A tail panel of an uncrewed aeroplane has two servo bays in its lower skin, and one pattern must close both and hold the servo. The datum is the hinge line at the linkage's plane; x runs outboard, y aft, z up. The opening spans x −47.5 to 11.5 and y −77 to −11.5 mm. Averaged over the bays, the skin's outer face lies at z −9.9, −8.5 and −6.4 at y −77, −44 and −11.5. Wooden bearers 8 mm wide along the front and rear edges have undersides at z −8.0 and −4.7 and take 2.2 mm tapping screws at x −39 and 3, in the middle of their width. The servo body is 30 × 10 mm, lying flat, with its shaft along x at y −54, z 0, 7 mm behind the body's front end; its ears seat at x −11.6, with screws 38 mm apart. An 18 mm arm points down and swings fore and aft in a 6 mm wide clevis, pulling with up to 80 N. Outdoors, 24 a year.

Holding the servo on the cover lets both come out together through one opening, with four screws. The piece joins a curved outer face to two upright posts and a slot, which suits powder-printed PA12; it is painted like the skin.

The plate leaves 0.5 mm of gap all round. Outside it follows the average curve of the two bays, so either one is a fraction of a millimetre out of flush. Inside it has a flat floor 0.2 mm below the servo.

Two posts, 9 mm deep behind the ears, stand fore and aft of the body with 0.3 mm of clearance. They have 1.7 mm pilot holes for the ear screws and take the 80 N pull straight into the plate. A slot 9 mm wide and 39 mm long lets the arm and clevis swing through. The edges are stepped to sit on the bearers, and a 5.5 mm round pad under each screw head thickens the plate there.

The part in build123d (millimetres):

```python
"""Left tail servo cover."""

import math
from bisect import bisect
from collections import namedtuple
from functools import cache
from build123d import *

PLAY = 0.2  # under the servo
GAP = 0.5  # round a cover
PILOT = {2.2: 1.7, 2.9: 2.3}  # for tapping screws
Servo = namedtuple("Servo", "length width up down axis ears pitch rows screw")
THIN_SERVO = Servo(30, 10, 6, 26, 7, 43, 38, (0,), 2.2)
ARM_RISE = 5.6
ARM = 18
Panel = namedtuple("Panel", "rows span back camber skins seats chord droop tube web ribs links servo servo_at horn stringers lap")
TAIL = Panel(
    rows=((0, 212, 24), (540, 114, 16)), span=540, back=11, camber=0, skins=(0.5, 0.5), seats=(0.68, 0.68, 0.68), chord=50, droop=0,
    tube=(-92, 0, 12, 0.8, -38, 360), web=(-80, -77), ribs=(30, 145, 245, 350, 450), links=(125, 325),
    servo=THIN_SERVO, servo_at=(-54, 0), horn=(4, -26), lap=2,
    stringers=(  # 0: one under each skin
        (0, -104, 7, 458, 5), (0, -128, 7, 358, 5), (0, -154, 7, 153, 5), (1, -44, 7, 533, 5), (-1, -44, 139, 275, 5), (-1, -44, 339, 533, 5)))
REAR_SPAR = (-11.5, -3.5)
COVER_X, BEARER, COVER_SCREWS, COVER_PAD = (-47, 11), 8, (-39, 3), 2.6
CLEVIS_D = 6
SIDES = (1, -1)  # aft, forward
UP = (Align.CENTER, Align.CENTER, Align.MIN)
CUT = Mode.SUBTRACT


def slab(x, y, z, mode=Mode.ADD):
    """A block between the given limits; a single number is a width about the middle."""
    spans = [(-s / 2, s / 2) if isinstance(s, (int, float)) else sorted(s) for s in (x, y, z)]
    with Locations(tuple(sum(s) / 2 for s in spans)):
        Box(*(b - a for a, b in spans), mode=mode)


def peg(d, start, end, mode=Mode.ADD):
    """A round boss, or a hole, from one point to another."""
    run = Vector(end) - Vector(start)
    with Locations(Plane(start, z_dir=run)):
        Cylinder(d / 2, run.length, align=UP, mode=mode)


def outline(corners, plane=Plane.XY):
    """A polygon whose corners may carry a radius as their third number."""
    area = sum(a[0] * b[1] - a[1] * b[0] for a, b in zip(corners, [*corners[1:], corners[0]]))
    with BuildSketch(plane) as sketch:
        Polygon(*[c[:2] for c in corners][::1 if area > 0 else -1], align=None)
        for corner in corners:
            if len(corner) > 2:
                fillet(sketch.vertices().sort_by_distance((*corner[:2], 0))[0], corner[2])
    return sketch.sketch


@cache
def fair(rows):
    """A batten through the rows: the natural cubic spline of each column over the first."""
    at = [r[0] for r in rows]
    step = [b - a for a, b in zip(at, at[1:])]
    bend = [[0.0] * len(rows[0]) for _ in rows]
    for _ in range(40):
        for k in range(1, len(rows) - 1):
            g, h = step[k - 1], step[k]
            bend[k] = [(6 * ((c - b) / h - (b - a) / g) - g * p - h * q) / (2 * (g + h))
                       for a, b, c, p, q in zip(*rows[k - 1:k + 2], bend[k - 1], bend[k + 1])]

    def row(s):
        k = min(max(bisect(at, s) - 1, 0), len(rows) - 2)
        t = (s - at[k]) / step[k]
        return [(1 - t) * a + t * b + (((1 - t) ** 3 - 1 + t) * p + (t ** 3 - t) * q) * step[k] ** 2 / 6
                for a, b, p, q in zip(rows[k], rows[k + 1], bend[k], bend[k + 1])][1:]
    return row


WINDOW_CORNER = 2


def servo_screws(servo):
    middle = servo.length / 2 - servo.axis
    return [(x, middle + s * servo.pitch / 2) for x in servo.rows for s in SIDES]


def foil_point(s, side, length, thick, back, camber):
    """At the share s of the way from the nose to the hinge line: a NACA four-digit section, faired to the thickness back."""
    naca = lambda c: 5 * (0.2969 * math.sqrt(c) - 0.126 * c - 0.3516 * c ** 2 + 0.2843 * c ** 3 - 0.1015 * c ** 4)
    half = thick * naca(0.76 * s) + (back / 2 - thick * naca(0.76)) * s ** 3
    return Vector(0, -length * (1 - s), side * half + 4 * camber * length * s * (1 - s))


def shape_at(panel, x):
    return (*fair(panel.rows)(x), panel.back, panel.camber)


def skin_z(panel, x, y, side, depth=0.0):
    """The height of the upper (1) or lower (-1) skin, at a depth under it."""
    shape = shape_at(panel, x)
    here, ahead = (foil_point(1 + (y - d) / shape[0], side, *shape).Z for d in (0, 0.1))
    return here - side * depth * math.hypot(1, (here - ahead) / 0.1)


def cover_plan(panel, grow=0.0):
    """A servo's cover, about the plane of its linkage."""
    (x0, x1), y0, y1 = COVER_X, panel.web[1] + GAP, REAR_SPAR[0] - GAP
    return outline([(x, y, WINDOW_CORNER + grow) for x, y in ((x0 - grow, y0 - grow), (x1 + grow, y0 - grow), (x1 + grow, y1 + grow), (x0 - grow, y1 + grow))])


def cover_z(panel, y):
    """The lower skin, in the mean of the panel's servo bays."""
    return sum(skin_z(panel, x + sum(COVER_X) / 2, y, -1) for x in panel.links) / len(panel.links)


def bearer_seats(panel):
    """y and z of the undersides of the two bearers of a servo bay."""
    return [(y, round(cover_z(panel, y + BEARER / 2) + 1.7, 1)) for y in (panel.web[1] + BEARER / 2, REAR_SPAR[0] - BEARER / 2)]


def cover_plate(panel, floor, floor_end):
    """Flush with the lower skin, flat inside, with a pad under each screw."""
    front, back = panel.web[1], REAR_SPAR[0]
    (_, front_pad), (_, back_pad) = bearer_seats(panel)
    belly = [(y, cover_z(panel, y)) for y in (front, (front + back) / 2, back)]
    with BuildPart() as plate:
        with BuildSketch(Plane.YZ):
            with BuildLine():
                ThreePointArc(*belly)
                Polyline(belly[2], (back, back_pad), (back - BEARER - GAP, back_pad), (back - BEARER - GAP, belly[2][1] + 1), (floor_end, floor),
                         (front + BEARER + GAP, floor), (front + BEARER + GAP, front_pad), (front, front_pad), belly[0])
            make_face()
        extrude(amount=60, both=True)
        extrude(cover_plan(panel), -30, mode=Mode.INTERSECT)
        with Locations(*[(x, y, z - COVER_PAD) for x in COVER_SCREWS for y, z in bearer_seats(panel)]):
            Cylinder(2.75, COVER_PAD, align=UP)
            Cylinder(1.25, COVER_PAD, align=UP, mode=CUT)
    return plate.part


panel = TAIL

servo, (axis_y, axis_z) = panel.servo, panel.servo_at
floor, ears, middle = axis_z - servo.width / 2 - PLAY, -servo.up - ARM_RISE, axis_y - servo.axis + servo.length / 2
with BuildPart() as cover:
    add(cover_plate(panel, floor, middle + servo.ears / 2 + GAP))
    for s in SIDES:
        slab((ears - 9, ears), (middle + s * (servo.length / 2 + 0.3), middle + s * (servo.ears / 2 + GAP)), (floor - 0.5, axis_z + servo.width / 2 - 1))
    for z, y in servo_screws(servo):
        peg(PILOT[servo.screw], (ears, axis_y + y, axis_z + z), (ears - 9, axis_y + y, axis_z + z), CUT)
    slab(CLEVIS_D + 3, (axis_y - ARM + (3 if panel is TAIL else -1), axis_y + ARM + 6), 60, CUT)  # the arm swings here

result = cover.part
```
